The arm is the core of a shifter's lever: 300,000 a year, partly exposed to spray. Seen from above, angles count anticlockwise about the axle. It turns on an 8.85 mm bush between 15 mm washers 2.2 mm apart, 55° clockwise and 15° back. A plastic paddle, moulded on, has its pad 60 mm out near 235°, where it must pass about 9 mm lower than the hub; the pad takes 50 N from any side. Two pins with 3.2 mm shanks stand in it, at 13.3 mm and 293.4°, and at 13.4 mm and 334.2°. A 3.05 mm post at 13.1 mm and 135° ends the pull. A centring spring's legs, 4 mm apart at 95°, lie up to 8.5 mm below the arm, on either side of a fixed tab at 14.5 mm. The spring's wire is 1.4 mm thick; the cover's floor lies 10.4 mm below the arm. A catch at 321° must be let in to 15.3 mm radius at rest and held out at 17 mm during the pull; its hook stops the arm at 20.5°, 2° past rest. The first pin's spring hooks in 5.2 mm from it, at 185°.

A flat part with a bend, a tab and many holes is a stamping. It is 2 mm C45, which leaves 0.2 mm of play between the washers.

The worst load is 50 N up or down at the pad. Just outside the hub the arm is 8.2 mm wide, so the stress is 50 × 46.5 × 6 / (8.2 × 2²) = 425 MPa. The arm is therefore hardened to 30 HRC after bending, then zinc-plated and passivated black.

A bend of 12.5° at 17.5 mm from the axle lowers the pad by 9 mm. Two 2.5 mm holes let the paddle's plastic through and lock it.

The rim is a cam: 15.3 mm radius where the catch rests, 17 mm beyond it. The high part ends at 18.5°, 2° from the hook. A lug meets the post after 55°. A 4 mm tab, bent down at 11.8 mm radius, fills the gap between the spring's legs and stays inside the fixed tab.

CAD program (CadQuery, mm):

```python
"""Lever arm. The axle stands on the origin; the arm's underside lies at z = 22.6."""

from math import cos, degrees, radians, sin, tan
import cadquery as cq

STEP, OVERSHIFT, LOST_MOTION = 48, 6, 1  # a step draws in 10.2 of wire for a flat-bar front derailleur; the overshift covers all play
PULL = LOST_MOTION + STEP + OVERSHIFT
SEAM, END_PLAY, RUN_PLAY = 29.5, 0.2, 0.15
SHEET = 2
BEND_R = 3
PAWL_Z = SEAM - SHEET
LOWER_TOP = PAWL_Z - END_PLAY
LOWER_Z = LOWER_TOP - SHEET
SHIM_T = 0.5
ARM_Z = LOWER_Z - SHIM_T - END_PLAY - SHEET
BORE = 9
PIN_HOLE = 3.2
JOURNAL = PIN_HOLE - RUN_PLAY
DRIVE_ANGLE = 251
DRIVE_REACH = 8.8
PIVOT_OUT = 10
RELEASE_R, RELEASE_ANGLE, STOP_R, STOP_ANGLE = 13.4, 334.2, 13.1, 135
CAM, CAM_FLOOR = (17, 326, 378.5), (15.3, 303.5, 322.5)  # radius, from, to
SPRING_ANGLE, SPRING_TAB_W, SPRING_TAB_END = 95, 4, 12.8  # the tabs end less than half a wire above the cover's floor
ARM_TAB = dict(angle=SPRING_ANGLE, r=11.8, width=SPRING_TAB_W, end=SPRING_TAB_END)  # r: its inner face
ARM_HEADING, ARM_KNEE, ARM_DROP = 238, 17.5, 12.5  # the arm is cranked down, so that the paddle passes under the fingers on the grip
ARM = [(12, -5.1, 2), (22.4, -5.8, 10), (34.9, -1.7, 10), (45.5, 1.5, 1.2), (45.2, 4.2, 1.2), (33, 4.7, 15), (21, 3, 10), (13.5, 3, 2.5)]  # along that heading
ARM_BOSS, ARM_HUB = [(3.5, -16.7, 5), (8.3, -15.2, 1.2)], [(8.2, -0.3, 1.5), (7.9, 6.2, 5), (-9.5, 5.1, 6)]
ARM_KEYS, ARM_KEY_D = [(-13.3, -20.1), (-14.9, -25)], 2.5
DRIVE_SPRING = dict(wire=0.4, r=3.1, pitch=0.5, turns=2, hand=1, foot=(5.2, 185, -2.4), top=(5.5, 217.5, 2.6), preload=45)
HOOK_HOLE = 2.5


def polar(r, angle, z=0):
    return cq.Vector(r * cos(radians(angle)), r * sin(radians(angle)), z)


def corner(angle, r, aside=0, radius=0):
    """A corner that lies r out along that angle and aside to the left of it."""
    point = polar(r, angle) + polar(aside, angle + 90)
    return point.x, point.y, radius


def arc(r, start, end, radius=0.5):
    """The corners of an edge that runs round the axle, with that radius at its ends."""
    a, b = start + degrees(1 / r), end - degrees(1 / r)
    return [corner(a, r, -1, radius), corner((a + b) / 2, r / cos(radians(b - a) / 2), 0, r), corner(b, r, 1, radius)]


DRIVE_TURN = DRIVE_ANGLE + LOST_MOTION
DRIVE_AT = polar(PIVOT_OUT, DRIVE_TURN) + polar(DRIVE_REACH, DRIVE_TURN + 90)
RELEASE_AT = polar(RELEASE_R, RELEASE_ANGLE)
KNEE = cq.Plane(origin=polar(ARM_KNEE, ARM_HEADING, ARM_Z - BEND_R), xDir=polar(1, ARM_HEADING + 90), normal=polar(1, ARM_HEADING))


def rounded(z, corners):
    """The closed outline within corners (x, y, radius), at height z."""
    points = [cq.Vector(x, y, 0) for x, y, _ in corners]
    outline = cq.Workplane("XY", origin=(0, 0, z))
    for i, (_, _, radius) in enumerate(corners):
        point = points[i]
        back = (points[i - 1] - point).normalized()
        ahead = (points[(i + 1) % len(points)] - point).normalized()
        half = back.getAngle(ahead) / 2
        start = point + back * (radius / tan(half))
        outline = outline.lineTo(start.x, start.y) if i else outline.moveTo(start.x, start.y)
        if radius:
            middle = point + (back + ahead).normalized() * (radius / sin(half) - radius)
            end = point + ahead * (radius / tan(half))
            outline = outline.threePointArc((middle.x, middle.y), (end.x, end.y))
    return outline.close()


def tab_root(root, radius, angle, r, width, end):
    """The corners of a tab's flat, from its root out to where the bend starts."""
    return [corner(angle, root, -width / 2, radius), corner(angle, r - BEND_R, -width / 2),
            corner(angle, r - BEND_R, width / 2), corner(angle, root, width / 2, radius)]


def bent_tab(z, angle, r, width, end):
    """Bend and leg of a tab on a sheet that lies on z."""
    outer_r = BEND_R + SHEET
    return (
        cq.Workplane("XZ")
        .moveTo(r - BEND_R - 1, z + SHEET)
        .hLine(1)
        .tangentArcPoint((outer_r, -outer_r))
        .vLineTo(end)
        .hLine(-SHEET)
        .vLineTo(z - BEND_R)
        .tangentArcPoint((-BEND_R, BEND_R))
        .hLine(-1)
        .close()
        .extrude(width / 2, both=True)
        .rotate((0, 0, 0), (0, 0, 1), angle)
    )


def flat_arm():
    """The arm before it is cranked, without its tab."""
    stop = [corner(STOP_ANGLE + PULL, r, JOURNAL / 2, 0.8) for r in (8, STOP_R + 1.4)]  # meets the stop post
    return (
        rounded(ARM_Z, [*stop, *(corner(ARM_HEADING, *c) for c in ARM), *ARM_BOSS, *arc(*CAM_FLOOR), *arc(*CAM),
                        *ARM_HUB[:2], *tab_root(7.4, 1, **ARM_TAB), ARM_HUB[2]])
        .pushPoints([(0, 0)]).circle(BORE / 2)
        .pushPoints([DRIVE_AT, RELEASE_AT]).circle(PIN_HOLE / 2)
        .pushPoints([DRIVE_AT + hook_hole(DRIVE_SPRING, "foot", HOOK_HOLE)]).circle(HOOK_HOLE / 2)
        .pushPoints(ARM_KEYS).circle(ARM_KEY_D / 2)  # the paddle is moulded through these
        .extrude(SHEET)
    )


def make_lever_arm():
    flat = flat_arm()
    beyond_knee = cq.Workplane(KNEE).rect(100, 100).extrude(100)
    axis = KNEE.origin, KNEE.origin + KNEE.xDir
    inner = flat.cut(beyond_knee)
    outer = flat.intersect(beyond_knee).rotate(*axis, ARM_DROP)
    section = inner.faces(cq.selectors.DirectionMinMaxSelector(KNEE.zDir, True)).val()
    bend = cq.Solid.revolve(section, ARM_DROP, *axis)
    return inner.union(cq.Workplane(obj=bend)).union(outer).union(bent_tab(ARM_Z, **ARM_TAB))


def hook_hole(spring, end, d):
    """The centre of the hole on whose side that hook presses."""
    reach, angle, _ = spring[end]
    presses = spring["hand"] * (90 if end == "foot" else -90)
    return polar(reach, angle) - polar((d - spring["wire"]) / 2, angle + presses)


result = make_lever_arm()
```
